This part closes the output end of a small servo motor, carries its main bearing and bolts the motor to a machine. Stations are in mm ahead of the mounting face; angles are about the shaft.

- Machine: 60 mm square flange, four M5 screws on a 70 mm circle at the corners; pilot 50 h7, 3 high. Nothing may stand ahead of the pilot.
- Motor housing: front end at −11, bore 53, four M3 threads on radius 31 at 30°, 120°, 210° and 300°. The joint is sealed.
- Bearing 35 × 11, from −4 to −15. Load 332 N radial, up to 108 N axial.
- Shaft seal 28 × 4, front at 1.5, on a 14.95 shaft.
- Clamp plate behind the bearing, 48 across: three M2.5 threads on a 42 circle at 60°, 180° and 300°, for screws from the wet side with a patch that seals thread and head; three 3.1 wide notches centred on radius 22.2 at 0°, 120° and 240°.
- Windings begin at −18.2.
- Splashing water; 30,000 a year.

Bearing, seal, pilot and housing joint must share one axis, and 30,000 a year pays for a die. The shield is die-cast in A380 with 0.5 mm stock on its machined faces. Spigot, bearing seat and seal seat are turned in one chucking; face and pilot follow.

The flange is 6 mm thick. Behind a 3 mm web, a 40.4 mm hub leaves 2.7 mm of wall round the bearing, past the seat's lead-in, but only 2.0 mm where the three clamp screws pass. The seat stops 0.4 mm short of the bearing's rear face, so the clamp plate grips the bearing and not the hub.

Three posts carry the clamp screws from the front. Their countersinks lie in a ring groove inside the pilot. Three ribs between the posts end in tapered pegs, which enter the plate's notches and hold its threads under the screws.

The M3 heads sit in open notches with their seats at −4. The spigot has a groove 0.8 mm deep for a 1 mm O-ring, a 20% squeeze.

The part in build123d (millimetres):

```python
"""Front shield."""

import math
from build123d import *

FRAME = 60
BOLT_CIRCLE, BOLT_HOLE = 70, 5.5  # 60 mm servo flange: four M5 on PCD 70
RELIEF_R = 5  # corner relief, round about each mounting screw
RIB = BOLT_CIRCLE / 2 * math.cos(math.radians(45)) - RELIEF_R
RIB_R = 2.5
SCREW_R = 31  # radius of the four M3 screws into the housing
BODY_SCREWS, COVER_SCREWS = 30, 60  # angles of the first M3 screw and of the first of the four cored holes
NOTCH_R = 3.25
M3_CLEAR = 3.4
M25_CLEAR = 2.9
EDGE_BREAK = 0.3
DRAFT_OUT, DRAFT_IN = 2, 3  # of the die castings, in degrees
FLANGE_T, FLANGE_R, FRONT_T = 6, 4, 11
PILOT_D, PILOT_H, PILOT_BORE = 50, 3, 48.2  # 60 mm servo flange: pilot 50 h7 x 3
DISH_FLOOR, DISH_FILLET, BOSS_D, BOSS_H, BOSS_EDGE = 0.5, 0.5, 36, 2.5, 1
CROWN_D, CROWN_H = 31, 0.4  # the raised middle of the boss
SHAFT_HOLE, FRONT_NOTCH = 15.6, 4
RETAINER_CIRCLE, RETAINER_SCREWS, CSK_D = 42, 60, 5.5  # ISO 15065 countersink for M2.5
FRONT_WEB, FRONT_HUB_D, FRONT_ROOM_D = 3, 40.4, 48.6
FRONT_RIB, SCREW_POST = 4.6, 7.4  # widths at the root
GUIDE_R = 22.2
GUIDE_D = 3
GUIDE_TIP_D = 2.2
GUIDE_L = 2.8
CORING_D, CORING_R, CORING_DEPTH = 4.4, 30.3, 8
SPIGOT_L, LEAD_IN = 3, 0.4
RING_DEPTH = 0.8
RING_WIDTH = 1.3
RING_LAND = 0.7
SEAL_D = 28
SEAL_AT = 1.5
FRONT_BEARING, FRONT_BEARING_AT = (15, 35, 11, 21.4), -4  # 6202: bore, outside, width, inner ring
CLAMP_GAP = 0.4  # the bearing stands proud of its hub, so that the retainer grips it
STOCK, CAST_FILLET = 0.5, 0.8  # on the machined faces and in the hollows of die castings
FRONT_SEAT_D = 53
SPIGOT_PLAY, SEAT_PLAY = 0.02, 0.01
RETAINER_AT = FRONT_BEARING_AT - FRONT_BEARING[2]
FRONT_HUB_END = RETAINER_AT + CLAMP_GAP
DOWN = (Align.CENTER, Align.CENTER, Align.MAX)


def polar(r, angle):
    return r * math.cos(math.radians(angle)), r * math.sin(math.radians(angle))


def slope(angle):
    return math.tan(math.radians(angle))


def level(z):
    return Plane.XY.offset(z)


def edges_at(part, z):
    return [e for e in part.edges() if abs((e @ 0).Z - z) + abs((e @ 1).Z - z) < 0.01]


def turned(points):
    """The solid that a closed outline of (radius, z) sweeps about z."""
    with BuildPart() as part:
        with BuildSketch(Plane.XZ):
            with BuildLine():
                Polyline(points, close=True)
            make_face()
        revolve(axis=Axis.Z)
    return part.part


def body_section():
    """The 60 mm square with its four corner reliefs."""
    with BuildSketch() as section:
        Rectangle(FRAME, 2 * RIB)
        Rectangle(2 * RIB, FRAME)
        corners = lambda: section.vertices().group_by(lambda v: round(math.hypot(v.X, v.Y), 1))
        fillet(corners()[0], RELIEF_R)
        fillet(corners()[-1], RIB_R)
    return section.sketch


def spigot_outline(d, way):
    """Outside of a spigot from its root at z = 0 to its tip: O-ring groove and lead-in."""
    r = (d - SPIGOT_PLAY) / 2
    steps = [(r, 0), (r, RING_LAND), (d / 2 - RING_DEPTH, RING_LAND), (d / 2 - RING_DEPTH, RING_LAND + RING_WIDTH),
             (r, RING_LAND + RING_WIDTH), (r, SPIGOT_L - LEAD_IN), (r - LEAD_IN, SPIGOT_L)]
    return [(radius, way * z) for radius, z in steps]


def front_shield_casting():
    """Die casting, parted at the back of the flange, with stock on face, pilot, spigot and seats."""
    joint, floor = -FRONT_T - STOCK, DISH_FLOOR - FRONT_WEB
    tip, seat = -FRONT_T - SPIGOT_L, FRONT_BEARING[1] / 2 - STOCK
    with BuildPart() as part:
        with BuildSketch(level(-FLANGE_T)):
            RectangleRounded(FRAME, FRAME, FLANGE_R)
        extrude(amount=FLANGE_T + STOCK, taper=DRAFT_OUT)
        with BuildSketch(level(-FLANGE_T)):
            add(body_section())
        extrude(amount=FRONT_T + STOCK - FLANGE_T, dir=(0, 0, -1), taper=2.1)
        add(turned([(0, STOCK), (PILOT_D / 2 + STOCK, STOCK), (PILOT_D / 2 + STOCK - 0.2, PILOT_H), (0, PILOT_H)]))
        add(turned([(0, joint), (FRONT_SEAT_D / 2 + STOCK, joint), (FRONT_SEAT_D / 2 + STOCK - 0.2, tip), (0, tip)]))
        # Ring groove and stepped boss of the front
        brim = BOSS_H - CROWN_H
        add(turned([(0, BOSS_H), (CROWN_D / 2, BOSS_H), (CROWN_D / 2 + 1.5 * CROWN_H, brim), (BOSS_D / 2 - 0.2, brim), (BOSS_D / 2, DISH_FLOOR),
                    (PILOT_BORE / 2 - 0.3, DISH_FLOOR), (PILOT_BORE / 2, PILOT_H), (0, PILOT_H)]), mode=Mode.SUBTRACT)
        fillet(edges_at(part, BOSS_H) + edges_at(part, brim), BOSS_EDGE)
        fillet([e for e in edges_at(part, DISH_FLOOR) if e.is_closed and e.radius < PILOT_BORE / 2], DISH_FILLET)
        # Room behind the web, bearing hub, three screw posts and three ribs
        room_r = FRONT_ROOM_D / 2
        add(turned([(0, tip), (room_r, tip), (room_r - (floor - tip) * slope(DRAFT_IN), floor), (0, floor)]), mode=Mode.SUBTRACT)
        hub_r = FRONT_HUB_D / 2
        add(turned([(0, floor), (hub_r + (floor - FRONT_HUB_END) * slope(DRAFT_IN), floor), (hub_r, FRONT_HUB_END), (0, FRONT_HUB_END)]))
        with BuildSketch(level(floor)):
            for width, first in ((SCREW_POST, RETAINER_SCREWS), (FRONT_RIB, 0)):
                with PolarLocations((hub_r + room_r) / 2, 3, first):
                    RectangleRounded(room_r - hub_r + 2.6, width, 1)
        extrude(amount=floor - FRONT_HUB_END, dir=(0, 0, -1), taper=DRAFT_IN)
        fillet(edges_at(part, floor), CAST_FILLET)
        # On each rib, a tapered peg for a notch of the retainer
        with Locations((0, 0, FRONT_HUB_END)):
            with PolarLocations(GUIDE_R, 3):
                Cone(GUIDE_TIP_D / 2, GUIDE_D / 2, GUIDE_L, align=DOWN)
        # Cored seats for bearing and seal
        add(turned([(0, FRONT_HUB_END), (seat, FRONT_HUB_END), (seat - 0.5, FRONT_BEARING_AT - STOCK), (SEAL_D / 2 - STOCK, FRONT_BEARING_AT - STOCK),
                    (SEAL_D / 2 - STOCK - 0.4, SEAL_AT - STOCK), (SHAFT_HOLE / 2 - STOCK, SEAL_AT - STOCK), (SHAFT_HOLE / 2 - STOCK - 0.3, BOSS_H), (0, BOSS_H)]),
            mode=Mode.SUBTRACT)
        # Open notches for the body screws
        x, y = polar(SCREW_R, BODY_SCREWS)
        with BuildSketch(level(-FRONT_NOTCH)):
            with PolarLocations(0, 4):
                with Locations((x + NOTCH_R, y)):
                    SlotCenterToCenter(2 * NOTCH_R, 2 * NOTCH_R - 0.4)
        extrude(amount=FRONT_NOTCH + STOCK, taper=-4.5, mode=Mode.SUBTRACT)
        # The four ribs without a screw are cored out from behind
        with BuildSketch(level(joint)):
            with PolarLocations(CORING_R, 4, COVER_SCREWS):
                Circle(CORING_D / 2)
        extrude(amount=CORING_DEPTH + STOCK, taper=3.5, mode=Mode.SUBTRACT)
    return part.part


def front_bore_outline():
    """Bearing seat, seal seat and shaft hole of the front shield, from the back."""
    seat, seal = (FRONT_BEARING[1] + SEAT_PLAY) / 2, SEAL_D / 2
    return [(seat + LEAD_IN, FRONT_HUB_END), (seat, FRONT_HUB_END + LEAD_IN), (seat, FRONT_BEARING_AT), (seal + LEAD_IN, FRONT_BEARING_AT),
            (seal, FRONT_BEARING_AT + 2 * LEAD_IN), (seal, SEAL_AT), (SHAFT_HOLE / 2, SEAL_AT), (SHAFT_HOLE / 2, BOSS_H)]


def pilot_outline():
    r = (PILOT_D - SPIGOT_PLAY) / 2
    return [(r - EDGE_BREAK, PILOT_H), (r, PILOT_H - EDGE_BREAK), (r, 0)]


with BuildPart() as part:
    add(front_shield_casting())
    add(turned([(FRAME, PILOT_H), *pilot_outline(), (FRAME, 0)]), mode=Mode.SUBTRACT)
    with Locations((0, 0, -FRONT_T)):
        add(turned([(FRAME, 0), *spigot_outline(FRONT_SEAT_D, -1), (FRAME, -SPIGOT_L)]), mode=Mode.SUBTRACT)
    add(turned([(0, FRONT_HUB_END), *front_bore_outline(), (0, BOSS_H)]), mode=Mode.SUBTRACT)
    with PolarLocations(BOLT_CIRCLE / 2, 4, 45):
        CounterSinkHole(BOLT_HOLE / 2, BOLT_HOLE / 2 + EDGE_BREAK, FRONT_T, 90)
    with PolarLocations(SCREW_R, 4, BODY_SCREWS):
        Hole(M3_CLEAR / 2)
    with Locations((0, 0, DISH_FLOOR)):
        with PolarLocations(RETAINER_CIRCLE / 2, 3, RETAINER_SCREWS):
            CounterSinkHole(M25_CLEAR / 2, CSK_D / 2, counter_sink_angle=90)

result = part.part
```
